Three liquids drip into a culture vessel through one port, each by its own small tube, which makes 900 tubes a year. The port fitting is 20 mm long and made of 316L, with three 3.3 mm holes on a circle of 3.7 mm radius, so the tubes stand 6.4 mm apart. Above the fitting a thin silicone hose is pushed onto each; below it, drops must fall free of the lid's underside, which is 1 mm below the fitting's lower end. The tube is fixed in its hole for good and may hold back no more than 0.5 mL. It meets acid, alkali, culture and steam at 121 °C.

A plain straight tube does all of this, so it is cut from stock and gets no other shaping. It is 316L like the fitting, so the two can be welded, and it is electropolished.

The outside is 3.2 mm, an easy fit in the 3.3 mm hole. Between neighbours 3.2 mm stays free, which gives each hose room for a 1.6 mm wall. The tube's own wall is 0.6 mm, which leaves a 2 mm bore.

At 100 mm long, the tube has 80 mm outside the fitting. About 50 mm stand above for the hose and a grip, and 30 mm hang below, so drops leave well clear of the lid. The bore then holds π × 1² × 100 = 0.31 mL, inside the limit.

CAD program (OpenSCAD, mm):

```openscad
// Addition tube.

$fn = 96;

ADDITION_TUBE = [3.2, 0.6];  // diameter, wall
ADDITION_LENGTH = 100;
eps = 0.01;

module rod(d, z0, z1) {
    translate([0, 0, z0])
        cylinder(d = d, h = z1 - z0);
}

module straight_tube(length, d, wall) {
    difference() {
        rod(d, 0, length);
        rod(d - 2 * wall, -eps, length + eps);
    }
}

straight_tube(ADDITION_LENGTH, ADDITION_TUBE[0], ADDITION_TUBE[1]);
```
